We need a seal between a robot's cast base and its steel connector plate, to keep foam dust out of the electrics. The plate comes off for repairs.

Sizes are from the plate's centre line and the base's mounting plane. The plate is 720 mm wide and spans heights 10 to 198, with its two upper corners cut off by 30 mm. The window in the casting is 650 mm wide, from 36 to 172, with 20 mm corners. Ten M6 screws pass at x = ±100 and ±300 on heights 21 and 187, and at x = ±346 on height 100. Each screw has a steel spacer, 12 mm across and 4 mm long, that sets the gap. The casting's face is as cast. Make 600 a year.

An as-cast face is uneven, so the seal has to be soft and thick rather than hard and thin. I use closed-cell foam sheet, 6 mm thick. The spacers stop the plate at 4 mm, so the foam is squeezed by a third however hard the screws are tightened.

The ring is cut in one piece, without joints that could leak. Its outside follows the plate and its inside the window. That leaves a band 26 mm wide above and below, and 35 mm at the sides.

The screw holes are 12 mm, to fit round the spacers. In the narrow bands, 9 mm of foam remains between hole and window and 5 mm outside. Flat cutting needs no mould, which suits this number.

CAD program (CadQuery, mm):

```python
"""Plate gasket, lying flat on z = 0: x counts from the plate's centre line, and y is the height above the base's mounting plane."""

import cadquery as cq


def grid(us, vs):
    return [(u, v) for u in us for v in vs]


PLATE_HALF = 360
PLATE_Z0 = 10
PLATE_Z1 = 198
GASKET_T = 6
WINDOW_HALF, WINDOW_Z0, WINDOW_Z1 = 325, 36, 172
PLATE_SCREWS = grid((-300, -100, 100, 300), (21, 187)) + grid((-346, 346), (100,))

PLATE_OUTLINE = [(-PLATE_HALF, PLATE_Z0), (PLATE_HALF, PLATE_Z0), (PLATE_HALF, PLATE_Z1 - 30), (PLATE_HALF - 30, PLATE_Z1), (30 - PLATE_HALF, PLATE_Z1), (-PLATE_HALF, PLATE_Z1 - 30)]
SPACER_D = 12

plate = (
    cq.Workplane("XY")
    .polyline(PLATE_OUTLINE)
    .close()
    .extrude(GASKET_T)
    .edges("|Z")
    .edges("not <Y")
    .fillet(10)
    .edges("|Z and <Y")
    .fillet(8)
)

window = (
    cq.Workplane("XY")
    .center(0, (WINDOW_Z0 + WINDOW_Z1) / 2)
    .rect(2 * WINDOW_HALF, WINDOW_Z1 - WINDOW_Z0)
    .extrude(GASKET_T)
    .edges("|Z")
    .fillet(20)
)

holes = cq.Workplane("XY").pushPoints(PLATE_SCREWS).circle(SPACER_D / 2).extrude(GASKET_T)

gasket = plate.cut(window).cut(holes)

result = gasket
```
